- Job: return three push keys of a toy and carry a contact to the circuit board under each.
- Depths are from the board's face toward the keys; x runs along the row from the middle key, y across it.
- Keys at x = -13, 0 and 13. Inner face of each crown at 6.5 mm, in a 6.2 mm bore. A skirt of 9.1 mm bore, its rim at 2.5 mm, must stop on this part after 1.5 mm of travel.
- Collars round the keys, 11.4 mm bore, end 0.9 mm from the board and clamp the part.
- Contact: bought carbon pill, 4 mm across and 0.5 thick, to touch the board at least 0.2 mm before the key stops.
- Pegs 2 mm across at x = ±22, y = 0, ending 0.3 mm from the board. Board bosses 4.4 mm across at x = ±6.5, y = -5.
- Room: 60 mm along the row, 6.4 mm either side of it.
- Feel: gives way at about 2.5 N. Worst push 30 N.
- 200,000 a year.

One piece of silicone does the work of three springs and three contact carriers, and it keeps its spring over many presses. It is compression moulded over the pills, so they cure into place.

The base is 50 by 12 by 1 mm. The collars close to 0.9 mm and pinch it by 0.1 mm, which holds it without glue. Holes fit the two pegs, and round cut-outs clear the bosses by 0.2 mm.

Each dome has a web 0.5 mm thick at 45 degrees, meant to fold at 2.5 N; samples must confirm the feel. Its plunger, 5.2 mm across, reaches 6.6 mm from the board, 0.1 mm past the key's crown, so the key is always loaded. A stub holds the pill's face 1.3 mm off the board. The preload takes up 0.1 mm of that, so the last 0.3 mm of the key's travel squeezes the pill onto its contact before the skirt stops on the base.

Trapped air would stiffen the domes, so a groove 1.2 mm wide and 0.3 mm deep runs the full length of the board side.

The part in build123d (millimetres):

```python
"""Key mat. Three domes on one base, each with a stub for its pill; the pill meets the board before its key stops, and an air way vents the domes.
z runs from the keys up to the board, whose face is at z = 9. The row is drawn on y = 0; KEY_Y, KEYS and KEY_SCREWS count y from a line 1.5 mm beside it."""

import math
from build123d import *

BOARD_Z = 9
KEY_SCREWS = [(-6.5, -6.5), (6.5, -6.5)]  # the board's screws in their bosses, between the keys, so that a finger can't bow the board
BOARD_BOSS_D = 4.4
KEY_PITCH = 13
KEY_Y = -1.5
KEY_LOW = 0.7
KEY_PLAY = 0.2
KEY_CROWN = 1.8
KEYS = [(k * KEY_PITCH, KEY_Y) for k in (-1, 0, 1)]
MAT, MAT_T, PLUNGER_D, PEG_X, PEG_D = (50, 12), 1, 5.2, 22, 2
WEB_T, WEB_HIGH, WEB_SLOPE = 0.5, 1.4, 45  # each dome is meant to fold at 2.5 N, and to have lost half of that when its pill lands
MAT_Z, MAT_PINCH, PILL, PILL_GAP, AIR_WAY = BOARD_Z - MAT_T, 0.1, (4, 0.5), 1.3, (1.2, 0.3)
PILL_Z = BOARD_Z - PILL_GAP - PILL[1]
HANGING = (Align.CENTER, Align.CENTER, Align.MAX)


def tan(degrees):
    return math.tan(math.radians(degrees))


def level(z):
    return Plane.XY.offset(z)


def turned(profile, arc=360):
    """A profile of (r, z) turned about z, evenly to both sides of +x."""
    with BuildPart() as body:
        with BuildSketch(Plane.XZ.rotated((0, 0, -arc / 2))):
            with BuildLine():
                Polyline(*profile, close=True)
            make_face()
        revolve(revolution_arc=arc)
    return body.part


r, stub, foot = PLUNGER_D / 2, PILL[0] / 2, KEY_LOW + KEY_CROWN - MAT_PINCH
knee, rim = Vector(r, MAT_Z - WEB_HIGH), Vector(r + WEB_HIGH / tan(WEB_SLOPE), MAT_Z)
inner_knee, inner_rim = (p + Vector(0, WEB_T).rotate(Axis.Z, WEB_SLOPE) for p in (knee, rim))
with BuildPart() as mat:
    with BuildSketch(level(MAT_Z)):
        RectangleRounded(*MAT, 3)
        with GridLocations(2 * PEG_X, 0, 2, 1):
            Circle(PEG_D / 2, mode=Mode.SUBTRACT)
        with Locations([(x, y - KEY_Y) for x, y in KEY_SCREWS]):
            Circle(BOARD_BOSS_D / 2 + KEY_PLAY, mode=Mode.SUBTRACT)
    extrude(amount=MAT_T)
    with Locations((0, 0, BOARD_Z)):
        Box(MAT[0], *AIR_WAY, align=HANGING, mode=Mode.SUBTRACT)
    with GridLocations(KEY_PITCH, 0, len(KEYS), 1):
        add(turned([(0, foot), (r - 0.1, foot), knee, rim, (0, MAT_Z)]))
        add(turned([(0, PILL_Z), (stub, PILL_Z), (stub, inner_knee.Y), inner_knee, inner_rim, (inner_rim.X + 0.05, BOARD_Z), (0, BOARD_Z)]), mode=Mode.SUBTRACT)

result = mat.part
```
